The last gear of a steering servo carries the horn and turns the angle sensor, with no play between them. From the gear's underside upwards: a 7-tooth pinion (module 0.4, 20°, shifted +0.3), 6.02 mm away including 0.02 mm of play, drives it over z = 0 to 3.5. The sensor's 1.2 mm steel shaft reaches z = 3.6, its top 2.2 mm flattened to 0.9 mm; at mid-travel the flat faces away from the pinion. Below the gear the shaft turns in a fixed bore, 1.24 mm across, from z = -6.8 to -3.75. A fixed bearing ring, 5.06 mm bore and 6.5 mm outside, spans z = 2.6 to 5.3. Fixed stops hang to z = 3.65 below a ceiling at 4.3, with faces 110° either side of the direction away from the pinion; travel must end at 95° each way. The horn needs a 20-tooth spline, 4.3 over 3.9 mm, from z = 5.6 to 8.6, and a 2 mm tapping screw. Stall is 0.147 N m with 15 N sideways on the spline, at up to 50 °C; 30,000 a year.

Any loose joint between spline, gear and sensor would add play, so this is one injection moulding in PA6-GF30, pressed on the shaft.

- **Teeth:** 6.00 mm between axes at module 0.4 gives 23. They carry 0.147 / 0.0046 = 32 N at stall.
- **Bore:** 0.015 mm of interference over the full 3.6 mm, with a flat for torque. It seats on the shaft's tip, which sets the height. A ramp leads the shaft into the flat.
- **Journal:** 5 mm across, running down into a groove 1 mm deep in the wheel. The ring sits in this groove, and its floor takes end thrust with 0.1 mm of play.
- **Lug:** 30° wide, so its edges meet the stops at 95°. It rises 0.65 mm and overlaps them by 0.5 mm. It faces away from the pinion, over teeth that never mesh.
- **Horn screw:** a 1.6 mm hole, 4.2 mm deep, leaves a 0.8 mm floor over the shaft.

Coring 1 mm deep under the wheel thins the heavy section. At 50 °C, stall leaves the teeth no margin, which needs testing.

CAD program (build123d, mm):

```python
"""Output gear."""

from collections import namedtuple
from math import acos, cos, pi, radians, sin, tan
from build123d import *

DRAFT = 0.5
BOSS_WALL = 0.7
LEAD_IN, SMALL_LEAD_IN, INSIDE_R = 0.3, 0.15, 0.25
DECK_TOP = 15.7
BOSS_TOP = 25.4
Stage = namedtuple("Stage", "module pinion wheel shift pinion_addendum wheel_addendum")  # in modules: pinions are shifted out, wheels in
STAGES = [Stage(0.2, 8, 49, 0.45, 1.37, 0.6), Stage(0.25, 9, 39, 0.5, 1.42, 0.65), Stage(0.3, 10, 30, 0.25, 1.3, 0.75), Stage(0.4, 7, 23, 0.3, 1.27, 0.55)]
PRESSURE_ANGLE = radians(20)
THINNING, FLANK_DEPTH = 0.03, 0.85  # in modules: backlash a tooth; the involute's depth under the pitch circle
GAP = 0.2
PIN_FLOAT, SHAFT_FLOAT = 0.1, 0.15  # end play of the three gears before this one in the train (A, B and C), which enters its height
KEY_PRESS = 0.015
FACE_A, FACE_B, FACE_C, FACE_OUT = 0.8, 1.4, 1.7, 3.5
DECK_RELIEF = 0.3
PIN_BOSS_H = 0.15
GEAR_A_Z = DECK_TOP - DECK_RELIEF + PIN_BOSS_H
GEAR_B_Z = GEAR_A_Z + FACE_A + PIN_FLOAT + GAP
GEAR_C_Z = GEAR_B_Z + FACE_B + SHAFT_FLOAT + GAP
OUTPUT_Z = GEAR_C_Z + FACE_C + PIN_FLOAT + GAP
GEAR_C_TOP = OUTPUT_Z + FACE_OUT
FINE_LEAD_IN = 0.1
JOURNAL_D, SPLINE_Z, SPLINE_L = 5, 26, 3
SPLINE_D, SPLINE_ROOT_D = 4.3, 3.9
SPLINE_TEETH = 20
HORN_HOLE_D = 1.6
HORN_HOLE_DEPTH = 4.2
LUG_ANGLE = 30
STOP_GAP = 0.15
LUG_H = BOSS_TOP - BOSS_WALL - STOP_GAP - GEAR_C_TOP
BEARING_RING_D = 6.5
GROOVE_DEPTH = 1
CORING_D, CORING_HUB_D, CORING_DEPTH = 6, 3.4, 1
KEY_RAMP = 0.6
POT_SHAFT_D, POT_SHAFT_FLAT, POT_FLAT_L, POT_SHAFT_TOP = 1.2, 0.9, 2.2, 24


def level(z):
    return Plane.XY.offset(z)


def polar(r, angle):
    return r * cos(angle), r * sin(angle)


def sector(inner_r, outer_r, start, angle, plane):
    with BuildSketch(plane) as outline:
        with BuildLine():
            outer = CenterArc((0, 0), outer_r, start, angle)
            inner = CenterArc((0, 0), inner_r, start, angle)
            Line(inner @ 0, outer @ 0)
            Line(inner @ 1, outer @ 1)
        make_face()
    return outline.sketch


def bore(d, mouth, end, lead_in):
    """A round hole on the z axis from its chamfered mouth to its end."""
    way = 1 if end > mouth else -1
    with BuildPart() as hole:
        with BuildSketch(Plane.XZ):
            with BuildLine():
                Polyline((0, mouth), (d / 2 + lead_in, mouth), (d / 2, mouth + way * lead_in), (d / 2, end), (0, end), close=True)
            make_face()
        revolve(axis=Axis.Z)
    return hole.part


def pocket(outline, depth, draft=DRAFT):
    """A drafted pocket whose floor meets its walls in a radius."""
    with BuildPart() as hollow:
        extrude(outline, depth, taper=draft)
        fillet(hollow.edges().group_by(Axis.Z)[-1], INSIDE_R)
    return hollow.part


def ring(outer_d, inner_d, plane):
    with BuildSketch(plane) as outline:
        Circle(outer_d / 2)
        Circle(inner_d / 2, mode=Mode.SUBTRACT)
    return outline.sketch


def gear_outline(module, teeth, shift, addendum, gap_at):
    """Involute spur teeth whose flanks run into full round roots; one gap faces the angle gap_at."""
    pitch_r = module * teeth / 2
    base_r, tip_r = pitch_r * cos(PRESSURE_ANGLE), pitch_r + module * addendum
    start_r, end_r = max(base_r, pitch_r - FLANK_DEPTH * module), tip_r + 0.05 * module

    def roll(r):
        return acos(min(base_r / r, 1))

    def half_gap(r):
        tooth = (pi / 2 + 2 * shift * tan(PRESSURE_ANGLE) - THINNING) / teeth
        return pi / teeth - tooth - (tan(PRESSURE_ANGLE) - PRESSURE_ANGLE) + (tan(roll(r)) - roll(r))

    lean = roll(start_r) - half_gap(start_r)
    root_r = base_r * (1 / cos(lean) + tan(lean) - tan(roll(start_r)))
    radii = [start_r + (end_r - start_r) * (k / 5) ** 1.5 for k in range(6)]
    with BuildSketch() as gap:
        with BuildLine():
            for side in (1, -1):
                flank = Spline(*[polar(r, side * half_gap(r)) for r in radii])
                Line(flank @ 1, (tip_r + module, 0))
            ThreePointArc(polar(start_r, half_gap(start_r)), (root_r, 0), polar(start_r, -half_gap(start_r)))
        make_face()
    with BuildSketch() as outline:
        Circle(tip_r)
        with PolarLocations(0, teeth, gap_at):
            add(gap.sketch, mode=Mode.SUBTRACT)
    return outline.sketch


def wheel_outline(stage, mate_at):
    return gear_outline(stage.module, stage.wheel, -stage.shift, stage.wheel_addendum, mate_at)


def wheel_tip_r(stage):
    return stage.module * (stage.wheel / 2 + stage.wheel_addendum)


stage, collar = STAGES[-1], SPLINE_Z - OUTPUT_Z
with BuildPart() as gear:
    extrude(wheel_outline(stage, 180), FACE_OUT)
    # the stop lug stands on teeth that the pinion never reaches
    extrude(sector(BEARING_RING_D / 2, wheel_tip_r(stage), -LUG_ANGLE / 2, LUG_ANGLE, Plane.XY), FACE_OUT + LUG_H, dir=(0, 0, 1))
    # the journal runs on down into a groove, whose floor is the thrust face
    extrude(ring(BEARING_RING_D + GAP, JOURNAL_D, level(FACE_OUT - GROOVE_DEPTH)), GROOVE_DEPTH + LUG_H, mode=Mode.SUBTRACT)
    with BuildSketch(level(FACE_OUT)):
        Circle(JOURNAL_D / 2)
    extrude(amount=collar - FACE_OUT)
    chamfer(gear.edges().group_by(Axis.Z)[-1], SMALL_LEAD_IN)
    with BuildSketch(level(collar)):
        step = 2 * pi / SPLINE_TEETH
        tooth = ((SPLINE_ROOT_D, -0.4), (SPLINE_D, -0.12), (SPLINE_D, 0.12), (SPLINE_ROOT_D, 0.4))
        Polygon(*[polar(d / 2, (k + share) * step) for k in range(SPLINE_TEETH) for d, share in tooth], align=None)
    extrude(amount=SPLINE_L)
    with BuildSketch(Plane.XZ):
        top = collar + SPLINE_L
        Polygon((SPLINE_D / 2 - LEAD_IN, top), (SPLINE_D / 2 + LEAD_IN, top - 2 * LEAD_IN), (SPLINE_D / 2 + LEAD_IN, top), align=None)
    revolve(axis=Axis.Z, mode=Mode.SUBTRACT)
    add(bore(HORN_HOLE_D, top, top - HORN_HOLE_DEPTH, FINE_LEAD_IN), mode=Mode.SUBTRACT)
    add(pocket(ring(CORING_D, CORING_HUB_D, Plane.XY), CORING_DEPTH, 0), mode=Mode.SUBTRACT)
    # The bore grips the sensor's shaft over its whole depth and seats on its tip: gear and shaft are one spindle,
    # borne in the fixed ring and in the fixed bore below. The gear's bore takes the bending at its round mouth, and a ramp leads to the flat
    depth, flat_x = POT_SHAFT_TOP - OUTPUT_Z, POT_SHAFT_FLAT - (POT_SHAFT_D + KEY_PRESS) / 2
    ramp_z = depth - POT_FLAT_L + FINE_LEAD_IN
    add(bore(POT_SHAFT_D - KEY_PRESS, 0, depth, SMALL_LEAD_IN), mode=Mode.SUBTRACT)
    with BuildSketch(Plane.XZ):
        Polygon((POT_SHAFT_D / 2, ramp_z), (POT_SHAFT_D / 2, depth), (flat_x, depth), (flat_x, ramp_z + KEY_RAMP), align=None)
    extrude(amount=POT_SHAFT_D / 2, both=True)

result = gear.part
```
